- Upper member of a drone's welded inner frame. It ties six ribs together and carries the battery tray.
- Datum: body axis, angles from +x; z = 0 is the axis of the stubs. Underside at z = -5.
- Ribs: 1.9 mm thick, every 60° from 0°. Inside radius 128 they end at z = -5; outside it they stand taller, and this part is lowered over them.
- Each rib runs into a tubular plastic stub. At this height it is 58.1 mm wide inside at radius 185, and narrows to 57.2 mm at 205. The stubs' skin needs support there.
- Strips 1.2 mm thick and 14 mm high back the skin's seam at z = 0, from stub to stub. They are notched to drop over this part from radius 185 to 205; further in, it must clear them.
- Tray: M3 screws at radius 118, at 30° and every 60° on.
- Two power sockets, 12 x 26 mm, at radius 103, at 15° and 165°, each with M3 screws 18.5 mm to either side. They drop in with their leads attached.
- Six wall brackets at 30° and every 60° on, inner faces at radius 135.5, to be located by this part.
- A converter and a display board under this part go in through it from above. They reach out to radius 111.
- Load: 100 N from the packs.
- 60 a year.

The ring must be welded to the ribs, so it is 5083 sheet, 1.9 mm thick, which stays strong beside a weld. One laser-cut piece does every job in the plane.

The body of it is a hexagon with flats at 135.4 mm, just inside the brackets, and a round opening of 112 mm radius. On each flat a 12 mm tab pokes through its bracket and locates it.

Six points reach out into the stubs to radius 205. They fill the stub's width there, so their edges can be bonded to the skin and keep it round. Just inside radius 185 they are only 54.4 mm wide, and clear the strips behind the seam. A slot 2.1 mm wide runs from radius 128 out through each point, so that the ring drops straight over the ribs. Windows lighten the points.

The sockets' screws fall inside the opening, so four lugs 10 mm wide reach in for them. Between each pair of lugs the way stays open, and a socket goes in with its leads on. All screws enter clinch nuts in 4.2 mm holes.

The model, in CadQuery:

```python
"""Frame ring. A star that drops over the six ribs; it carries the tray, the main sockets and the wall brackets. Its underside is drawn on z = 0, and lies at z = -5 in the body."""

import math
import cadquery as cq

ARM_ANGLES = (300, 0, 60, 120, 180, 240)  # of the ribs
GAP_ANGLES = tuple(a + 30 for a in ARM_ANGLES)
GLUE_GAP = 0.1
FRAME_T, SLOT_PLAY = 1.9, 0.2
RING_R = 112
RING_FLAT = 20
RING_TAB = 12
RING_SLOT_R = 128
RING_NECK, RING_NECK_W, RING_PAD, RING_PAD_W, RING_TIP, RING_TIP_W = 178, 54.4, 185, 57.8, 205, 57  # its points reach into the stubs, and are bonded to their skin
RING_WINDOW, RING_TIP_WINDOW = [(130, 7), (174, 7), (174, 21), (130, 42)], (189.5, 14, 19, 14)
RING_SCREW_R = 118
BRACKET_R = 135.5
BRACKET_T = 2.5
CLINCH_HOLE = {3: 4.2, 4: 5.4}
MAIN_PLUG_R = 103
MAIN_PLUG_ANGLES = (15, 165)
MAIN_EAR_W = 10
MAIN_SCREW_Y = 18.5


def sin(degrees):
    return math.sin(math.radians(degrees))


def cos(degrees):
    return math.cos(math.radians(degrees))


def polar(radius, degrees):
    return radius * cos(degrees), radius * sin(degrees)


MAIN_PLUG_PLACES = [cq.Location((0, 0, 0), (0, 0, 1), a) * cq.Location((MAIN_PLUG_R, 0, 0)) for a in MAIN_PLUG_ANGLES]
MAIN_SCREWS = [place * cq.Location((0, side * MAIN_SCREW_Y, 0)) for place in MAIN_PLUG_PLACES for side in (-1, 1)]
RING_NUTS = [cq.Location((*polar(RING_SCREW_R, a), 0)) for a in GAP_ANGLES] + MAIN_SCREWS

flat, (x, y, length, width) = BRACKET_R - GLUE_GAP, RING_TIP_WINDOW
half = 180 / len(ARM_ANGLES)
shoulder = (flat * cos(half) + RING_FLAT * sin(half), flat * sin(half) - RING_FLAT * cos(half))
flank = [(RING_TIP, RING_TIP_W / 2), (RING_PAD, RING_PAD_W / 2), (RING_PAD, RING_NECK_W / 2), (RING_NECK, RING_NECK_W / 2), shoulder]

arm = cq.Workplane("XY").polyline(flank + [(px, -py) for px, py in reversed(flank)]).close().extrude(FRAME_T)
windows = (
    cq.Workplane("XY")
    .polyline(RING_WINDOW).close()
    .moveTo(x, y).rect(length, width)
    .extrude(FRAME_T)
    .edges("|Z").fillet(3)
    .mirror("XZ", union=True)
)

part = cq.Workplane("XY").polygon(len(ARM_ANGLES), 2 * flat / cos(half)).extrude(FRAME_T)
for angle in ARM_ANGLES:
    part = part.union(arm.rotate((0, 0, 0), (0, 0, 1), angle))
for angle in ARM_ANGLES:
    part = part.cut(windows.rotate((0, 0, 0), (0, 0, 1), angle))

result = (
    part
    .polarArray(RING_SLOT_R - SLOT_PLAY / 2, 0, 360, len(ARM_ANGLES))
    .rect(RING_TIP, FRAME_T + SLOT_PLAY, centered=(False, True)).cutBlind(FRAME_T)
    .polarArray(BRACKET_R, GAP_ANGLES[0], 360, len(GAP_ANGLES))
    .rect(2 * BRACKET_T + 1, RING_TAB).extrude(FRAME_T)
    .moveTo(0, 0).circle(RING_R).cutBlind(FRAME_T)
    .pushPoints([place * cq.Location((MAIN_EAR_W / 2, 0, 0)) for place in MAIN_SCREWS])
    .slot2D(2 * MAIN_EAR_W + 2, MAIN_EAR_W).extrude(FRAME_T)
    .pushPoints(RING_NUTS).circle(CLINCH_HOLE[3] / 2).cutBlind(FRAME_T)
)
```
